- Upright moving plate of a 60 mm square slide; it carries a probe arm 8 mm up and 5 mm down.
- Datum: slide centre, z = 0 at 0.5 mm ahead of the base's flange; x down, z toward the arm.
- Arm: two M3 screws, 20 mm apart, enter the front by up to 6 mm. Weight 4.9 N, 60 mm ahead. Rough push: 200 N.
- The base's ribs reach z = 2.5 behind the arm screws.
- Two rails, 5.5 × 6 × 58 mm, flush with the upper end, seat at z = 5.5, backs at y = ±25; M2 screws at x = -23.5, -8.5, 6.5 and 21.5, y = ±22.5. The one at -y needs 120 N of sideways preload.
- Drive bracket on the upper end: M2.5 screws at y = ±4, z = 7.25.
- Stop block behind the upper end, front at z = 5, M2 threads at x = -27 and -22; fitted last, from the front.
- Stop pin: 2.5 mm at (-1.75, 0). Spring posts: 2 mm at (-15.5, ±4).
- 400 a year.

Everything on this plate competes for thickness, since it hangs in front of the unit. It is 9.5 mm thick, milled from C45, with rail seats ground from end to end, and blackened.

The front has three pairs of M3 threads, 20 mm apart in rows 15 mm apart, so an arm can sit at three heights. They go through the 3.5 mm wall. A screw that enters 6 mm comes out behind and still clears the base's ribs by 1 mm.

A land down the middle of the back, 11.5 mm wide and 1 mm high, thickens the wall to 4.5 mm. This leaves 1 mm of steel on either side of the bracket's M2.5 threads; a 3.5 mm wall would leave 0.5 mm.

The stop block's M2 screws enter from the front. Counterbores 2.2 mm deep sink their 2 mm heads below the arm's face, with 2.3 mm of steel under them.

The skirts are about 5 mm thick, and six set screws in one of them preload its rail.

CAD program (CadQuery, mm):

```python
"""Z table."""

import cadquery as cq

# ISO 4762 screws and their holes
M2_D, M2_CLEAR, M2_BORE = 2, 2.4, 4.2
M2_5_D, M2_5_PITCH = 2.5, 0.45
M3_D = 3
EDGE = 0.3
CORNER = 0.5
STAGE = 60
HALF = STAGE / 2
GAP = 0.5
WAY_Y = 19
WAY_GAP = 1
RAIL_W = 5.5
RAIL_H = 6
Z_RAIL_L = 58  # the Z table's rails end short below, so that their end screws lie inside the table
TABLE_SEAT_Z = RAIL_H - GAP
CHANNEL_Y = WAY_Y + WAY_GAP / 2
TABLE_SHOULDER_Y = CHANNEL_Y + RAIL_W
PRELOAD_GAP = 0.2  # behind the adjustable rail
RAIL_HOLES = 4
RAIL_HOLE_PITCH = 15
RAIL_SCREW_Y = 2.5
SIDE_PITCH = 8
TABLE_SIDE_HOLES, TABLE_SIDE_Z = 6, 3.3
Z_BLOCK_SEAT = 2.3  # metal under the heads of the screws that hold the Z block from outside
OVERRUN = 0.5  # the stop lies this far beyond the screw's reach, so that it never takes the screw's thrust
PIN_D = 2.5
PIN_SEAT_D = 2.48
POST_D = 2
SPRING_SPAN, SPRING_Y = 43, 4  # they lie between the arm's screws; the pair pulls 10 to 21 N
LAND_W, LAND_H = 11.5, 1  # thickens the Z table for its bracket screws
ARM_PITCH_Y, ARM_PITCH_X, ARM_ROWS = 20, 15, 3  # probe arm face, for two M3 x 6 screws

HEIGHT = 15.5
FLANGE = 5.5
TRAVEL = 13
AHEAD = 5  # the part of the travel that lies in the way the screw points
PRELOAD_SIDE = -1
BLOCK_L = 11
BLOCK_SCREWS = (3, 8)  # from the table's end
BASE_POST_X = 27.5
BRACKET_SCREW_Y = 4
BRACKET_THREAD = 5.8
SIDES = (-1, 1)

TABLE_H = HEIGHT - FLANGE - GAP
DRIVEN = TRAVEL - AHEAD  # how far the screw drives the table against the springs before its collar seats
BASE_PIN_X = -HALF + BLOCK_L + AHEAD + PIN_D / 2
TABLE_PIN_X = BASE_PIN_X + PIN_D + DRIVEN + OVERRUN
TABLE_POST_X = BASE_POST_X - SPRING_SPAN
BLOCK_SEAT_Z = RAIL_H - LAND_H
TABLE_RAIL_X = Z_RAIL_L / 2 - HALF  # the table's rails lie flush with its drive end


def row(count, pitch):
    return [(k - (count - 1) / 2) * pitch for k in range(count)]


TABLE_RAIL_HOLES = [
    (x + TABLE_RAIL_X, side * (TABLE_SHOULDER_Y - RAIL_SCREW_Y))
    for side in SIDES
    for x in row(RAIL_HOLES, RAIL_HOLE_PITCH)
]
TABLE_POSTS = [(TABLE_POST_X, side * SPRING_Y) for side in SIDES]
BLOCK_HOLES = [(x - HALF, 0) for x in BLOCK_SCREWS]
ARM_HOLES = [(x, y) for x in row(ARM_ROWS, ARM_PITCH_X) for y in row(2, ARM_PITCH_Y)]
Z_BRACKET_HOLES = [((TABLE_H + BLOCK_SEAT_Z) / 2, side * BRACKET_SCREW_Y) for side in SIDES]

ON_FLOOR = (True, True, False)

# on the face that takes the ways, only the long edges are broken
table = (
    cq.Workplane("XY")
    .box(STAGE, STAGE, TABLE_H, centered=ON_FLOOR)
    .edges("|Z")
    .chamfer(CORNER)
    .faces("<Z")
    .edges("|X")
    .chamfer(EDGE)
    .faces(">Z")
    .edges()
    .chamfer(EDGE)
)

# the channel, the rail seats and the land
channel = cq.Workplane("XY").box(STAGE, 2 * CHANNEL_Y, RAIL_H, centered=ON_FLOOR)
seats = cq.Workplane("XY", origin=(0, PRELOAD_SIDE * PRELOAD_GAP / 2, 0)).box(
    STAGE, 2 * TABLE_SHOULDER_Y + PRELOAD_GAP, TABLE_SEAT_Z, centered=ON_FLOOR
)
land = cq.Workplane("XY", origin=(0, 0, RAIL_H - LAND_H)).box(STAGE, LAND_W, LAND_H, centered=ON_FLOOR)
table = table.cut(channel).cut(seats).union(land)

# side holes, through both skirts
table = (
    table.copyWorkplane(cq.Workplane("XZ", origin=(0, -HALF, 0)))
    .pushPoints([(x, TABLE_SIDE_Z) for x in row(TABLE_SIDE_HOLES, SIDE_PITCH)])
    .hole(M2_5_D)
)

# bracket screws: blind threads; the tap drill goes two pitches deeper
table = (
    table.copyWorkplane(cq.Workplane("ZY", origin=(-HALF, 0, 0)))
    .pushPoints(Z_BRACKET_HOLES)
    .hole(M2_5_D, BRACKET_THREAD)
    .pushPoints(Z_BRACKET_HOLES)
    .hole(M2_5_D - M2_5_PITCH, BRACKET_THREAD + 2 * M2_5_PITCH)
)

table = (
    table.copyWorkplane(cq.Workplane("XY", origin=(0, 0, TABLE_H)))
    .pushPoints(TABLE_RAIL_HOLES)
    .hole(M2_D)  # the thin table is tapped through
    .pushPoints([(TABLE_PIN_X, 0)])
    .hole(PIN_SEAT_D)
    .pushPoints(TABLE_POSTS)
    .hole(POST_D)
    .pushPoints(BLOCK_HOLES)
    .cboreHole(M2_CLEAR, M2_BORE, TABLE_H - BLOCK_SEAT_Z - Z_BLOCK_SEAT)
    .pushPoints(ARM_HOLES)
    .hole(M3_D)  # probe arm face, ISO M3
)

result = table
```
